A steel channel, 140 mm wide, 60 mm high and 4.74 m long, carries a drag chain behind the beam of a saw. Please design the piece that fixes an end of this channel to the saddle beside it.

Datum is the centre of the channel's end, at half its height. The saddle has a machined upright face with two M10 tapped holes at datum height, 88 mm to each side. The channel ends 10 mm short of that face.

Channel, chain, cables and hoses weigh about 100 kg together, so one end carries 0.5 kN. If the joint is stiff, the sagging channel also bends it with 0.4 kN m. The chain's movement shakes it all day, in spray. There are two in each machine, 300 a year.

The 10 mm gap and the two tapped holes suit a flat plate across the channel's end. It is S235, 200 x 80 x 10 mm, laser-cut with 6 mm corners, and the channel is welded to it. Both are then painted against the spray.

The height of 80 mm leaves 10 mm above and below the channel for the weld. The length puts the 11 mm holes outside the channel, with a socket head 10 mm clear of its side, so a key goes straight in.

Thickness follows from the sagging moment. The plate presses on the saddle at its edge, 40 mm from the screws, so 0.4 kN m pulls each screw with about 5 kN. That force acts 18 mm from the channel's side. It bends a section of 80 x 10 mm at about 68 MPa, low enough for years of shaking. The piece is symmetrical, so the same one fits both ends.

Two changes are asked of the channel's designer. With both plates on, the channel is exactly as long as the 4.76 m between the saddles, and welding leaves such a length a few millimetres out: it would jam, or leave a gap that the screws can't close. So it should be cut 4 mm shorter, to 4.736 m. The fitter then screws one end home and fills the gap at the other, to 0.1 mm, with stainless steel shims that have the plate's outline and holes.

The plates also dam the channel's ends. It is open at the top, so spray could gather in it, about 30 litres, which adds nearly a third to the load. So its floor needs three 12 mm holes, drilled before painting: one beside each plate, and one where it sags, 100 mm from mid-length, just past the chain's fixed end, so that the chain doesn't cover it. The model below has only the plate.

The model, in OpenSCAD:

```openscad
// Tray end, drawn lying flat: x runs across the channel, y up, and z from the datum toward the saddle.

$fn = 96;

TRAY_END = [200, 80];
TRAY_END_T = 10;
CORNER = 6;
CLEAR_10 = 11;  // ISO 273, medium

TRAY_BOLT_Y = TRAY_END[0] / 2 - 12;

eps = 0.01;

module plate(size, t, corner) {
    linear_extrude(t)
        offset(r = corner)
            square([size[0] - 2 * corner, size[1] - 2 * corner], center = true);
}

difference() {
    plate(TRAY_END, TRAY_END_T, CORNER);

    for (s = [-1, 1])
        translate([s * TRAY_BOLT_Y, 0, -eps])
            cylinder(d = CLEAR_10, h = TRAY_END_T + 2 * eps);
}
```
